A robot's base motor stands beside the axis and drives the hollow input of a 36.75 to 1 gearbox. This gear sits on that input. Heights are from the input's end face, upward.

- Input: end 104 across, six M6 on an 88 circle, bore 63.
- Pinion: 22 teeth, module 2.5, 20°, from -4 to 22 mm, centres 123.75 mm apart. The ratio is 3.5.
- Steadying ball bearing 70 × 90 × 10, from 30 to 40 mm. Its outer ring is loose in the casting.
- A fixed 60 mm tube passes through the middle.
- Peak torque 60 N m, up to 1,430 rpm, reversing, in grease.
- Tooth play may add no more than 0.05 mm at 1,850 mm from the axis.
- Yearly need: 300.

The ratio fixes 77 teeth. The tooth force is small, 60 / 0.096 = 620 N, but the pitch line runs at 14 m/s and reverses all day. So the teeth are hobbed in 16MnCr5, case-hardened and ground.

Each gear's teeth are thinned by 0.03 mm. The 0.06 mm of play shrinks to 0.06 / 96.25 / 36.75 × 1,850 = 0.03 mm at the arm's end.

The face is 22 mm wide and lies inside the pinion's length by 2 mm at each end. The web is 14 mm thick, 12 over the input's end, and eight 22 mm holes in it save inertia. A recess 104 across and 2 mm deep centres the gear on the input.

The hub rises to the bearing. Its seat is ground to 70.02 mm, so the inner ring is tight. The 76 mm shoulder below supports that ring without touching the outer one. The bore is 63 mm, like the input's, and clears the tube by 1.5 mm.

CAD program (CadQuery, mm):

```python
"""Centre gear. z points up from the robot's foot, so the input's end face lies at z = 232."""

import math
import cadquery as cq

LEAD_IN = 0.8
CLEARANCE = {3: 3.4, 4: 4.5, 5: 5.5, 6: 6.6, 8: 9, 10: 11, 12: 13.5}
J1_INPUT = dict(bore=63, end_d=104, end_z=49, pcd=88, m=6)  # the gearbox's input
END_PILOT = 2
RIM_Z = 183
MODULE = 2.5
GEAR_TEETH = 77
GEAR_T = 22
BACKLASH = 0.03
GEAR_WEB = 12
GEAR_RIM = 82
GEAR_SHOULDER = 76
GEAR_FILLET = 1
GEAR_WINDOWS = (8, 134, 22)
J1_BEARING = (70, 90, 10)
J1_BEARING_Z = 262
GEAR_Z = RIM_Z + J1_INPUT["end_z"] - END_PILOT


def polar(r, angle):
    return r * math.cos(math.radians(angle)), r * math.sin(math.radians(angle))


def flank_angle(teeth, module, r, backlash):
    """Half a tooth's angle at that radius; pressure angle 20 degrees."""
    pitch, rake = module * teeth / 2, math.radians(20)
    here = math.acos(min(1, pitch * math.cos(rake) / r))
    return math.degrees((math.pi * module / 2 - backlash) / (2 * pitch) + math.tan(rake) - rake - math.tan(here) + here)


def tooth_gaps(teeth):
    """The gaps between a spur gear's teeth; a tooth lies on +x."""
    pitch, step = MODULE * teeth / 2, 360 / teeth
    root, tip, foot = pitch - 1.25 * MODULE, pitch + MODULE + 0.5, pitch - 1.05 * MODULE
    radii = [foot + (tip - foot) * k / 5 for k in range(6)]
    flanks = [[polar(r, step / 2 + s * (step / 2 - flank_angle(teeth, MODULE, r, BACKLASH))) for r in radii] for s in (-1, 1)]
    gap = (
        cq.Workplane("XY", origin=(0, 0, GEAR_Z))
        .spline(flanks[0][::-1])
        .threePointArc(polar(root, step / 2), flanks[1][0])
        .spline(flanks[1][1:], includeCurrent=True)
        .close()
        .extrude(GEAR_T)
        .val()
    )
    return cq.Workplane("XY").polarArray(0, 0, 360, teeth).eachpoint(lambda loc: gap.moved(loc))


tip, top, web = MODULE * (GEAR_TEETH / 2 + 1), GEAR_Z + GEAR_T, GEAR_Z + END_PILOT + GEAR_WEB
hub, end_z, pilot = (J1_BEARING[0] + 0.02) / 2, J1_BEARING_Z + J1_BEARING[2] - 0.5, J1_INPUT["end_d"] / 2
outside = [
    (tip - 1, GEAR_Z), (tip, GEAR_Z + 1), (tip, top - 1), (tip - 1, top),
    (GEAR_RIM, top), (GEAR_RIM, web), (GEAR_SHOULDER / 2, web),
    (GEAR_SHOULDER / 2, J1_BEARING_Z), (hub, J1_BEARING_Z), (hub, end_z - LEAD_IN), (hub - LEAD_IN, end_z),
]
bore = [
    (pilot + 0.5, GEAR_Z), (pilot, GEAR_Z + 0.5), (pilot, GEAR_Z + END_PILOT),
    (J1_INPUT["bore"] / 2, GEAR_Z + END_PILOT), (J1_INPUT["bore"] / 2, end_z),
]

gear = (
    cq.Workplane("XZ")
    .polyline(outside + bore[::-1])
    .close()
    .revolve(360, (0, 0, 0), (0, 1, 0))
    .edges("%CIRCLE")
    .filter(lambda e: abs(e.Center().z - web) < 0.01)
    .fillet(GEAR_FILLET)
)

# screw holes and lightening windows, drilled from the top of the web
web_top = cq.Workplane("XY", origin=(0, 0, web))
windows, windows_pcd, window_d = GEAR_WINDOWS
gear = gear.copyWorkplane(web_top).polarArray(J1_INPUT["pcd"] / 2, 0, 360, 6).hole(CLEARANCE[J1_INPUT["m"]])
gear = gear.copyWorkplane(web_top).polarArray(windows_pcd / 2, 0, 360, windows).hole(window_d)

result = gear.cut(tooth_gaps(GEAR_TEETH))
```
